A white trim covers the left edge of a toy robot's chest and keeps its head in place. Positions are (back, up) in mm from the head's pivot; "out" is from the middle.
- The chest frame's upper face runs through (-47.8, -2.6), (-41.3, -2.6), (-34.8, -7.4), (-31.3, -5.4), (-21.8, -4.8), (-18.3, -2.6), (-4.8, -5.9), (7.2, -7.2). At the front a lip of the frame stands above it and rises to -0.1. It runs right across, ahead of -44.2, and its ends, 19.1 to 20.6 out, reach back to -41.5.
- Its sockets, 2.05 mm with crush ribs, take 2.5 mm of peg: 18.6 out and -26.8 back, 17.3 and -4.3, 18.6 and 3.2.
- The frame's arm lies 13.1 to 21 out and ends 5.7 back.
- The head's 3 mm pin lies in an open saddle of that arm and ends 16 out. The saddle is a post 13.4 to 16.2 out and 2.9 mm long, which rises to -0.6. The head's ears end 12.4 out. The head must turn by hand and stay.
- The solar panel's edge is 15 out and must stay in the light.
- The robot's arm swings past at 21.6 out.
- 200,000 a year, fitted without tools.

The trim has to press on the pin without locking it. Over the pin I form an arch of 3.25 mm, set so that its top comes 0.045 mm below the top of the pin. It bears there only and is clear at the sides, so the head drags but turns.

Three 2 mm pegs hold the trim down. Two stand close to the pin, one on each side of it, where the arch pushes back; the third holds the front.

The underside follows the frame's face, and beside the panel the inner edge stays about 16 mm from the middle, so it doesn't cover the panel. Outside it ends at 21.1 mm, short of the swinging arm. At the rear it wraps the end of the frame's arm.

It is moulded in ABS, opening upward in line with the pegs, and hollowed from below to a top of about 2.2 mm and sides of 1.3 to 1.4 mm. The hollow runs on round the arch and the rear pegs to the rear wall. If it stopped in front of the arch, the trim would be about 5 mm thick beside those two pegs, and its top would sink there; a round 4.2 mm boss on the front peg would do the same. So the arch's pocket has walls of about 1.2 mm, and each peg stands on a web that tapers from about 2.4 mm under the top to 2.2 mm at the peg. The trim is thickest where these webs meet the top, about 2.9 mm. A faint mark may still show there, as the webs are no thinner than the top: they must be wider than the 2 mm pegs, or the mould couldn't open. The gate is at the rear end, close to two of the three webs, so that they pack well.

CAD program (FreeCAD, mm):

```python
"""Left trim. x runs out from the middle, y back and z up; the head's pivot lies at y 44.8, z 0.4."""

import FreeCAD as App
import Part
from FreeCAD import Vector
from math import atan2, cos, radians, tan

DRAFT = 1
PLAY = 0.25  # on the diameter of a running fit
LEAD = 0.3  # lead-in chamfer
PEG, PEG_WEB = 2, 2.5  # locating pegs, and the webs that they stand on, before draft: 2.2 to 2.4 thick as moulded
PEG_LENGTH = 2.5
CHEST_HALF = 21
ARMS_HALF = 13
LIP_Z = -2.2
TRIM_LINE = [(-3, LIP_Z), (3.5, LIP_Z), (10, -7), (13.5, -5), (23, -4.4), (26.5, LIP_Z), (40, -5.5), (52, -6.8)]
TRIM_TOP = [(52, -1.6), (48, -0.4), (41, 0.6), (28, 1.7), (17, 1.4), (1, 0.2), (-3, 0.2)]
TRIM_PEGS = [(18.6, 18), (17.3, 40.5), (18.6, 48)]
HEAD_AT, HEAD_PIN, HEAD_DRAG = (44.8, 0.4), 3, 0.09
HEAD_ARCH_Z = HEAD_AT[1] - (PLAY + HEAD_DRAG) / 2  # a trim's arch presses on the top of the pin, and is clear of its sides
HEAD_PIN_X = 16


def spot(axis, level, a, b):
    """The point (a, b) of a sketch that lies square to axis, at level."""
    return Vector(*{"x": (level, a, b), "y": (a, level, b), "z": (a, b, level)}[axis])


def sketch(axis, level, corners, inset=0):
    """An outline with rounded corners, drawn in by inset."""
    points = [Vector(c[0], c[1], 0) for c in corners]
    after = points[1:] + points[:1]
    hand = 1 if sum(p.cross(q).z for p, q in zip(points, after)) > 0 else -1
    ways = [(q - p).normalize() for p, q in zip(points, after)]
    bends = []
    for corner, point, come, go in zip(corners, points, ways[-1:] + ways, ways):
        turn = atan2(come.cross(go).z, come.dot(go))
        point = point + Vector(0, 0, hand).cross(come + go) * (inset / (1 + cos(turn)))
        if len(corner) == 2:
            bends.append([point])
            continue
        r = max(corner[2] - (inset if turn * hand > 0 else -inset), 0.2)
        leg, sag = r * tan(abs(turn) / 2), r / cos(turn / 2) - r
        bends.append([point - come * leg, point + (go - come).normalize() * sag, point + go * leg])
    bends = [[spot(axis, level, p.x, p.y) for p in bend] for bend in bends]
    edges = []
    for bend, following in zip(bends, bends[1:] + bends[:1]):
        if len(bend) == 3:
            edges.append(Part.Arc(*bend).toShape())
        edges.append(Part.LineSegment(bend[-1], following[0]).toShape())
    return Part.Wire(edges)


def oblong(at, width, height, r=0):
    """A rectangle about a point."""
    ends = ((-1, -1), (1, -1), (1, 1), (-1, 1))
    return [(at[0] + i * width / 2, at[1] + j * height / 2, *([r] if r else [])) for i, j in ends]


def both(half, about=0):
    """A whole outline from its half, mirrored in the first coordinate."""
    return [(about + c[0], *c[1:]) for c in half] + [(about - c[0], *c[1:]) for c in reversed(half)]


def blend(axis, sections):
    """A loft through sections (level, outline) or (level, outline, inset)."""
    return Part.makeLoft([sketch(axis, *section) for section in sections], True, True)


def pad(axis, corners, start, end, edge=0, draft=DRAFT):
    """An extrusion that narrows by its draft from start to end, where its edge may be rounded."""
    far = abs(end - start) * tan(radians(draft))
    feature = blend(axis, [(start, corners), (end, corners, far)])
    if edge:
        way = spot(axis, end - start, 0, 0)
        last = max(feature.Faces, key=lambda f: f.CenterOfMass.dot(way))
        feature = feature.makeFillet(edge, last.Edges)
    return feature


def through(axis, corners, reach=60):
    """An outline taken straight through the piece."""
    return Part.Face(sketch(axis, -reach, corners)).extrude(spot(axis, 2 * reach, 0, 0))


def peg(at, d, start, end):
    """A pin that points down, with a lead-in at its end."""
    back = end + LEAD
    down = Vector(0, 0, -1)
    pin = Part.makeCylinder(d / 2, start - back, Vector(*at, start), down)
    return pin.fuse(Part.makeCone(d / 2, d / 2 - LEAD, LEAD, Vector(*at, back), down))


def bar(at, d, half):
    """A round bar across the middle."""
    # Drawn towards -x, which puts its seam at the bottom
    return Part.makeCylinder(d / 2, 2 * half, Vector(half, *at), Vector(-1, 0, 0))


def trim_level(y):
    """The height of the joint between frame and trim."""
    (y0, z0), (y1, z1) = next(pair for pair in zip(TRIM_LINE, TRIM_LINE[1:]) if y <= pair[1][0])
    return z0 + (z1 - z0) * (y - y0) / (y1 - y0)


def make_left_trim():
    """Frames the panel, holds the head's pin down in its saddle, and wraps the end of the frame's arm."""
    half, inner = CHEST_HALF + 0.1, ARMS_HALF - 0.1
    y, z = HEAD_AT
    room = pad("z", [(17.4, 5), (half - 1.6, 5), (half - 1.3, 9), (half - 1.3, 50.5), (inner + 1.3, 50.5), (inner + 1.3, 31.5), (17.4, 27)], -8, 1)
    room = room.common(through("x", [(52, -9)] + [(a, b - 2.2) for a, b in TRIM_TOP] + [(-3, -9)]))
    # The walls round the arch's pocket stay, and a web over each peg
    for at, width, length in (((inner + 1.3, y), 7.2, 6.2), (TRIM_PEGS[0], 4, PEG_WEB), ((17.3, 40.7), PEG_WEB, 2.9), ((19.2, 48), 3.7, PEG_WEB)):
        room = room.cut(pad("z", oblong(at, width, length), 2, -9))

    part = pad("z", [(16, 1), (half - 1.9, 1), (half - 1.9, 3.5), (half - 0.4, 3.5), (half, 9), (half, 51.9, 1), (inner, 51.9, 1), (inner, 31), (16, 26.5)], -7.5, 3)
    part = part.common(through("x", TRIM_LINE + TRIM_TOP))
    part = part.cut(blend("y", [(at, [(half + 1, top - 2.2), (half + 1, top + 2), (half - 4.5, top + 2)]) for at, top in TRIM_TOP[::-1]]))
    part = part.fuse(pad("z", oblong(((half + inner) / 2, 51.2), half - inner - 0.4, 1.15, 0.45), -6, -9.2))
    part = part.fuse(pad("x", both([(3.4, z - 1.6), (3.3, z + 3.3, 3.1)], y), inner + 0.35, 18, 0.7))
    part = part.cut(room)
    part = part.cut(pad("z", oblong((inner + 1.3, y), 4.6, HEAD_PIN + PLAY + 0.45), -8, HEAD_ARCH_Z, draft=1.2))
    part = part.cut(bar((y, HEAD_ARCH_Z), HEAD_PIN + PLAY, HEAD_PIN_X + 0.25))
    for at in TRIM_PEGS:
        part = part.fuse(peg(at, PEG, trim_level(at[1]) + 0.6, trim_level(at[1]) - PEG_LENGTH))
    return part.removeSplitter()


result = make_left_trim()
Part.show(result)
```
